- Job: upper half of the clamp that holds one arm of a quadcopter between its two centre plates.
- Datum: the arm's axis, at the centre of the hole pattern.
- Arm: carbon tube, 16 mm outside, held by friction. A rim on its inner end, 18 mm across, bears on the clamp's inboard face, 14 mm from the datum.
- Upper plate: 1.5 mm thick, underside 11 mm above the axis.
- Lower half: ends 0.2 mm below the axis. The lower plate's outer face is 12.5 mm below the axis.
- Both plates and the lower half have 3.4 mm holes at 20 mm along the arm by 24 mm across.
- Load: 20 N of thrust, 239 mm out along the arm, so 4.8 N m.
- The upper plate must come off without loosening the arm.
- Outdoors, sand. 40 a year.

The clamp must grip a tube and also carry a plate that comes off separately. I mill it from aluminium 6061-T6 and anodise it; a printed half would creep under the screws.

The four holes are tapped M3 right through the 10.8 mm height. An 18 mm screw from below ends 5.5 mm above the axis, with 5.3 mm of thread engaged, and draws the halves together. A 6 mm screw from above holds the plate and ends 1 mm short of it. So each hole serves two screws, and the deck lifts off while the arm stays tight.

The half starts 0.2 mm above the axis, which leaves a 0.4 mm gap to draw on. A 12 x 28 mm window takes out the middle and leaves two 8 mm bands, 20 mm apart. The arm's moment puts 4.8 / 0.020 = 240 N on each, under 2 MPa on the tube. Beside each hole, 2.5 mm of metal remains towards window, tube and outside.

The model, in build123d:

```python
"""Upper clamp."""

from build123d import *

M3 = 3
EDGE = 0.4  # chamfer round the outside of the top face
TUBE_D = 16
SPLIT = 0.4  # gap that the screws of each tube clamp draw on
PLATE_GAP = 22
CLAMP_L = 28
CLAMP_W = 32
CLAMP_CORNER = 3
CLAMP_SCREWS = (20, 24)
CLAMP_WINDOW = (12, 28, 3.5)


def grid(across, along, y=0):
    return [(i * across / 2, y + j * along / 2) for i in (-1, 1) for j in (-1, 1)]


hole = M3

with BuildPart() as clamp:
    with BuildSketch(Plane.XY.offset(SPLIT / 2)):
        RectangleRounded(CLAMP_L, CLAMP_W, CLAMP_CORNER)
        RectangleRounded(*CLAMP_WINDOW, mode=Mode.SUBTRACT)
        with Locations(*grid(*CLAMP_SCREWS)):
            Circle(hole / 2, mode=Mode.SUBTRACT)
    extrude(amount=(PLATE_GAP - SPLIT) / 2)
    chamfer(clamp.faces().sort_by(Axis.Z)[-1].outer_wire().edges(), EDGE)
    Cylinder(TUBE_D / 2, 2 * CLAMP_L, rotation=(0, 90, 0), mode=Mode.SUBTRACT)

result = clamp.part
```
